- Protects the thin pins behind a thermocouple feedthrough, and holds the two sockets that are plugged on them.
- Works in air; bakes at 250 °C.
- Datum: the flange-side end of the feedthrough's 25.4 mm cylinder, z = 0, outward positive. The cylinder is 8.5 mm long and is the only place to hold on to.
- The sockets lie back to back, a block 16.6 mm wide and 16 mm thick, from z = 26.1 to 51.5. Their finger grips are on the two narrow sides and must stay within reach.
- A cable may tug sideways with 10 N at the sockets' outer end; the pins must not feel it.
- It must come off without disturbing the vacuum joint.
- We build 200 a year.

A sleeve is the simplest part that joins the cylinder to the sockets. It is turned from aluminium tube, which is light and easily machined, and anodised.

The 26 mm bore slides over the 25.4 mm cylinder and clears the socket block, whose diagonal is 23 mm. The outside is 33.5 mm, so the 3.75 mm wall gives each M3 set screw at least one diameter of thread. Three of them bear on the cylinder, near the middle of its length. Four more, in two opposite pairs 13 mm apart, press on the sockets' broad faces, so that the cable's tug goes into the sleeve. The tug acts 22 mm beyond the inner pair. With that pair alone, a tug towards a window would turn the sockets about the two screws' common axis, and to hold 10 N × 22 mm = 220 N·mm by friction (0.2), each 2 mm tip would have to press with some 800 N, too much for plastic sockets. With the outer pair, the most that either pair has to hold is 220 / 13 = 16.9 N, and 16.9 / (2 × 0.2) = 42 N per screw is enough. This relies on the screws' grip, which is still to be tested.

Two opposite windows, 16 mm wide and 23.5 mm long, open the sleeve beside the finger grips. They run out through the end, so a cutter can mill them from the side, and their corners have a 3 mm radius. The sleeve is 49 mm long and leaves the sockets standing out by 3 mm.

CAD program (build123d, mm):

```python
"""Guard. Its z = 0 is the sleeve's end, 0.7 mm on the flange side of the brief's datum."""

from build123d import *

GUARD_D = 33.5
GUARD_BORE = 26
GUARD_L = 49
GUARD_EDGE = 0.3
WINDOW_W, WINDOW_L, WINDOW_R = 16, 23.5, 3
GUARD_SCREW, GUARD_SCREWS_AT, JACK_SCREWS_AT = 3, 5.3, (30.3, 43.3)  # two pairs, so that the sockets can't turn
UP = (Align.CENTER, Align.CENTER, Align.MIN)


def polar(r, angle, z=0):
    return Rot(0, 0, angle) * Pos(r, 0, z)


def radial(r, angle, z):
    """A place whose z points away from the axis."""
    return polar(r, angle, z) * Rot(0, 90, 0)


GUARD_HOLES = [(a, GUARD_SCREWS_AT) for a in (0, 270, 135)]
JACK_HOLES = [(a, z) for z in JACK_SCREWS_AT for a in (270, 90)]

with BuildPart() as guard:
    Cylinder(GUARD_D / 2, GUARD_L, align=UP)
    chamfer(guard.edges().filter_by(GeomType.CIRCLE), GUARD_EDGE)
    Hole(GUARD_BORE / 2)
    with BuildSketch(Plane.YZ) as window:
        with Locations((0, GUARD_L)):
            Rectangle(WINDOW_W, WINDOW_L, align=(Align.CENTER, Align.MAX))
            Rectangle(GUARD_D, WINDOW_R, align=(Align.CENTER, Align.MIN))
        fillet([v for v in window.vertices() if abs(v.X) < GUARD_BORE / 2], WINDOW_R)
    extrude(amount=GUARD_D, both=True, mode=Mode.SUBTRACT)
    with Locations(*[radial(0, a, z) for a, z in GUARD_HOLES + JACK_HOLES]):
        Cylinder(GUARD_SCREW / 2, GUARD_D, align=UP, mode=Mode.SUBTRACT)

result = guard.part
```
